Please design the floor of our tracked carrier's hull. It closes the hull from the tail round the belly to the nose, and must be watertight. Measure from midway between the axles, at ground level, x forward.

The side walls' inner faces are at y ±182. From about x 341 they run in at 45 degrees to ±148 at x 375. The belly's underside is at z 44. At the rear the floor meets the deck's underside at x -560, z 239; in front it meets the deck's face at x 626, z 179. The walls' lower rear corner is rounded to 140. Two motors, 150 across, lie crosswise at x -438, z 175.

A tow plate pulls on two M16 screws at y ±50, z 175 in the tail. The floor carries two 28 kg batteries on cross ribs and will scrape on kerbs. We need 120 a year.

One sheet from tail to nose leaves no cross seam in the belly, where scraping would open it. I use 5 mm S355, laser-cut and bent four times with an inside radius of 10.

The belly is flat from x -410 to 527. The nose then rises at 54 degrees to the front face. The tail rises in two slanting steps, which keep the sheet inside the walls' rounded corner and still leave 29 mm to the motors.

The blank is 363.6 wide, and 295.6 at the bow, with 45 degree shoulders between. That leaves 0.2 mm a side, so the floor fits between the walls and the gap can still be welded tight. Two 17.5 mm holes in the tail pass the M16 screws. The tail alone is thin for a tow pull, so the threads belong in a thicker pad behind it.

The model, in OpenSCAD:

```openscad
// Floor.

$fn = 96;
eps = 0.01;

SIDES = [1, -1];  // left, right
WALL_T = 8;
FLOOR_T = 5;
HULL_Y = 190;  // outer faces
BOW_Y = 156;
HULL_IN = HULL_Y - WALL_T;
BOW_IN = BOW_Y - WALL_T;
BELLY_Z = 44;
FACE_X = 626;  // front and rear faces
SHOULDER_X = 341;
BOW_X = SHOULDER_X + HULL_Y - BOW_Y;
TAIL_X = -560;
TAIL_Z = 239;
NOSE_X = 527;
NOSE_Z = 179;
RAKE = atan2(NOSE_Z - BELLY_Z, FACE_X - NOSE_X);
FIT = 0.2;  // play of plates that stand between two walls
HITCH_Y = 50;
HITCH_Z = 175;
HITCH_R = 8.75;
BEND_R = 10;  // inside radius
LID_T = 3;
GASKET_GAP = 4;
BOX_LID_Z = 437;
BOX_Z = BOX_LID_Z - LID_T - GASKET_GAP;

function reversed(points) = [for (i = [len(points) - 1 : -1 : 0]) points[i]];

// The corners of one half, and their mirror images across the u axis.
function mirrored(half) = concat(half, [for (p = reversed(half)) [p[0], -p[1]]]);

function left(a, b) = [a[1] - b[1], b[0] - a[0]] / norm(b - a);

// A line of straights, moved to its left by gap.
function parallel(line, gap) = [
    for (i = [0 : len(line) - 1])
        let (
            j = max(i - 1, 0),
            k = min(i, len(line) - 2),
            a = left(line[j], line[j + 1]),
            b = left(line[k], line[k + 1])
        )
        line[i] + (a + b) * gap / (1 + a * b)
];

// The arc of radius r that rounds the left turn at b.
function bend(a, b, c, r) =
    let (
        along = (b - a) / norm(b - a),
        start = atan2(along[1], along[0]),
        turn = atan2(cross(b - a, c - b), (b - a) * (c - b)),
        centre = b - along * r * tan(turn / 2) + left(a, b) * r,
        steps = ceil($fn * turn / 360)
    )
    [for (i = [0 : steps])
        let (angle = start + turn * i / steps)
        centre + r * [sin(angle), -cos(angle)]];

// A line of straights and left turns, with its corners rounded.
function rounded(line, r) = concat(
    [line[0]],
    [for (i = [1 : len(line) - 2]) each bend(line[i - 1], line[i], line[i + 1], r)],
    [line[len(line) - 1]]
);

// The section of sheet that lies left of the line, with the inside radius r.
module bent(line, t, r) {
    polygon(concat(rounded(line, r + t), reversed(rounded(parallel(line, t), r))));
}

NOSE_END = [FACE_X - 1.5, NOSE_Z - 1.5 * tan(RAKE)];
FLOOR_LINE = [
    [TAIL_X, TAIL_Z], [TAIL_X, 128], [-532, 96],
    [-410, BELLY_Z], [NOSE_X, BELLY_Z], NOSE_END
];

shoulder = SHOULDER_X + HULL_Y - FLOOR_T * sqrt(2) - FIT / 2;  // x + y along the shoulder strips
wide = HULL_IN - FIT;
narrow = BOW_IN - FIT;

difference() {
    intersection() {
        rotate([90, 0, 0])
            linear_extrude(height = 2 * wide, center = true)
                bent(FLOOR_LINE, FLOOR_T, BEND_R);
        linear_extrude(height = BOX_Z)
            polygon(mirrored([
                [-FACE_X, wide + 5],
                [shoulder - wide - 5, wide + 5],
                [BOW_X - 0.5, shoulder - BOW_X + 0.5],
                [BOW_X - 0.5, narrow],
                [FACE_X, narrow]
            ]));
    }
    for (s = SIDES)
        translate([TAIL_X - eps, s * HITCH_Y, HITCH_Z])
            rotate([0, 90, 0])
                cylinder(r = HITCH_R, h = FLOOR_T + 2 * eps);
}
```
